In an oval cylinder of 17 x 15 mm, a double-acting piston moves 4.2 mm between two flat stops 9.2 mm apart, at up to 8 bar and 200 mm/s, 6,000 a year. It sits on a hardened rod whose end has four flats, 4.2 x 3.9 mm and 1.1 long, with an M2.5 thread for a 6 mm socket screw from above; anaerobic compound of medium strength locks the screw and seals its way through the piston. It carries a 1.5 mm O-ring, which has to touch the bore at least 1.1 mm above the piston's underside, because at the lower stop the cylinder is wider below that, and a guide ring 0.8 thick and 1.2 high, and it must work a magnetic switch on the front of the cylinder, 1.6 mm to the right of centre, with two 3 x 3 mm magnets.

The stops leave 9.2 - 4.2 = 5 mm of height for two rings, a screw head and the magnets. I mill the piston from 6061, which is light and doesn't shunt the magnets' field.

It is 0.15 mm smaller than the bore all round, so only the rings touch. The seal's groove comes first, 0.6 mm above the underside, which puts the ring's middle at 1.5 mm, and is 1.32 mm deep to the bore, a squeeze of 12 per cent. The guide ring's groove lies above it.

A socket 0.9 mm deep fits the rod's flats with 0.04 mm of play and keeps the piston from turning. The screw head sinks 2.6 mm from above, which leaves 1.5 mm of floor under it. The magnets sit 3.7 mm forward of centre and 2.6 mm to each side, toward the switch.

On top, a boss of 6.4 mm stands 0.2 mm proud. The piston lands on it, so air can spread over the rest of the face.

The part in FreeCAD (millimetres):

```python
"""Piston."""

import FreeCAD as App
import Part
from FreeCAD import Vector

BORE_L = 17
BORE_W = 15
SPIGOT_L = 4.2                  # four flats that centre and clock the piston
SPIGOT_W = 3.9
SPIGOT_R = 1.1
PISTON_H = 5
PISTON_PLAY = 0.3               # only the seal and the guide ring touch the bore
LAND = 0.6
STOP_H = 0.2                    # a boss on which the piston lands, so that air reaches its upper face
STOP_D = 6.4
SOCKET_DEPTH = 0.9
SOCKET_PLAY = 0.04
PISTON_SINK_D = 4.8
PISTON_SINK_DEPTH = 2.6
PISTON_HOLE_D = 2.7
MAGNET_AT = [(2.6, -3.7), (-2.6, -3.7)]     # toward the switch, like poles up: over 5 mT in its upright seat
MAGNET_D = 3
MAGNET_H = 3
GLUE_GAP = 0.1
MAGNET_SUNK = STOP_H + MAGNET_H + GLUE_GAP
SEAL_GLAND = 1.32
SEAL_GROOVE_W = 1.8
SEAL_Z = LAND + SEAL_GROOVE_W / 2
RING_T = 0.8                    # the guide ring is the rod's second bearing, when a side load tilts the rod
RING_PLAY = 0.16                # the moulded ring runs free in the anodised bore
RING_GROOVE_W = 1.3
RING_GLAND = RING_T + RING_PLAY / 2
RING_Z = 2 * LAND + SEAL_GROOVE_W + RING_GROOVE_W / 2
SMALL_EDGE = 0.15


def hole(*steps):
    """The room of a stepped hole that goes down from z = 0; each step is (diameter, depth)."""
    room = None
    for d, depth in steps:
        step = Part.makeCylinder(d / 2, depth, Vector(0, 0, 0), Vector(0, 0, -1))
        room = room.fuse(step) if room else step
    return room


def oval(inset=0.0):
    """The bore's outline, drawn in by inset all round."""
    x = (BORE_L - BORE_W) / 2
    r = BORE_W / 2 - inset
    outline = Part.Wire([
        Part.LineSegment(Vector(-x, -r, 0), Vector(x, -r, 0)).toShape(),
        Part.Arc(Vector(x, -r, 0), Vector(x + r, 0, 0), Vector(x, r, 0)).toShape(),
        Part.LineSegment(Vector(x, r, 0), Vector(-x, r, 0)).toShape(),
        Part.Arc(Vector(-x, r, 0), Vector(-x - r, 0, 0), Vector(-x, -r, 0)).toShape(),
    ])
    return Part.Face(outline)


def oval_groove(z, width, depth):
    up = Vector(0, 0, width)
    groove = oval(-1).extrude(up).cut(oval(depth).extrude(up))
    return groove.translated(Vector(0, 0, z - width / 2))


piston = oval(PISTON_PLAY / 2).extrude(Vector(0, 0, PISTON_H - STOP_H))
piston = piston.makeChamfer(SMALL_EDGE, [e for e in piston.Edges if e.BoundBox.ZLength < 0.01])
piston = piston.cut(oval_groove(SEAL_Z, SEAL_GROOVE_W, SEAL_GLAND))
piston = piston.cut(oval_groove(RING_Z, RING_GROOVE_W, RING_GLAND))
piston = piston.fuse(Part.makeCylinder(STOP_D / 2, STOP_H, Vector(0, 0, PISTON_H - STOP_H))).removeSplitter()

socket_l = SPIGOT_L + SOCKET_PLAY
socket_w = SPIGOT_W + SOCKET_PLAY
socket = Part.makeBox(socket_l, socket_w, SOCKET_DEPTH, Vector(-socket_l / 2, -socket_w / 2, 0))
socket = socket.makeFillet(SPIGOT_R + SOCKET_PLAY / 2,
                           [e for e in socket.Edges if e.BoundBox.ZLength > SOCKET_DEPTH / 2])
piston = piston.cut(socket)
socket_rim = [e for e in piston.Edges
              if all(abs(v.Z) < 1e-4 for v in e.Vertexes) and e.CenterOfMass.Length < SPIGOT_L]
piston = piston.makeChamfer(SMALL_EDGE, socket_rim)

screw_hole = hole((PISTON_SINK_D, PISTON_SINK_DEPTH), (PISTON_HOLE_D, PISTON_H))
piston = piston.cut(screw_hole.translated(Vector(0, 0, PISTON_H)))
for x, y in MAGNET_AT:
    piston = piston.cut(hole((MAGNET_D + GLUE_GAP, MAGNET_SUNK)).translated(Vector(x, y, PISTON_H)))

result = piston.removeSplitter()
Part.show(result)
```
